At each corner of the mower's wheel frame an upright tube guides a 25 mm bar, on which the cutting deck slides 50 mm up and down. Heights are from the ground.

Two bought flanged bronze bushes run on the bar: 32 mm outside, 30 mm long overall, with a 40 mm flange 2 mm thick. Tube and flanges have to stay between 380 and 590 mm. Two 40 mm square aluminium rails at right angles, centred at 550 mm, and a sloping aluminium brace centred at about 490 mm end in copes of 50 mm diameter. An aluminium plate at 570 to 578 mm has a 50.3 mm hole for the tube.

The leg outside this corner can bring in about 700 Nm of bending on a steep bank. The bar's side load is only about 0.35 kN. Dust and wet grass get everywhere. Four per machine, 600 a year.

Long guides jam less, so the tube uses nearly all the height on offer: 199 mm, from 385 to 584, with a bush in each end and its flange outside.

The outside is 50 mm to suit the copes. Between the bushes the bore is 30 mm, which keeps the tube 2.5 mm clear of the bar all round. Each bush seat is 30 mm deep for 28 mm of bush, and 0.06 mm under its 32 mm outside for a press fit.

Even if this tube took the whole 700 Nm alone, the weakest section, 50 over 32 mm, would see about 69 MPa. That leaves room for the softening that welding causes in 6061. The alloy also matches the rails, brace and plate that are welded to it.

I turn it from bar. Welding on several sides will pull the bore out of true, so the bush seats are milled to size after the frame is welded.

CAD program (CadQuery, mm):

```python
"""Guide tube."""

import cadquery as cq

BUSH_PRESS = 0.06  # a bore under its bush
EDGE = 0.5  # lead-in chamfers
GUIDE_D = 50
GUIDE_Z = 385
GUIDE_TOP = 584

result = (
    cq.Workplane("XY", origin=(0, 0, GUIDE_Z))
    .circle(GUIDE_D / 2)
    .extrude(GUIDE_TOP - GUIDE_Z)
    .faces(">Z")
    .workplane()
    .cboreHole(30, 32 - BUSH_PRESS, 30)
    .faces("<Z")
    .workplane()
    .hole(32 - BUSH_PRESS, 30)
    .faces("<Z or >Z")
    .edges()
    .chamfer(EDGE)
)
```
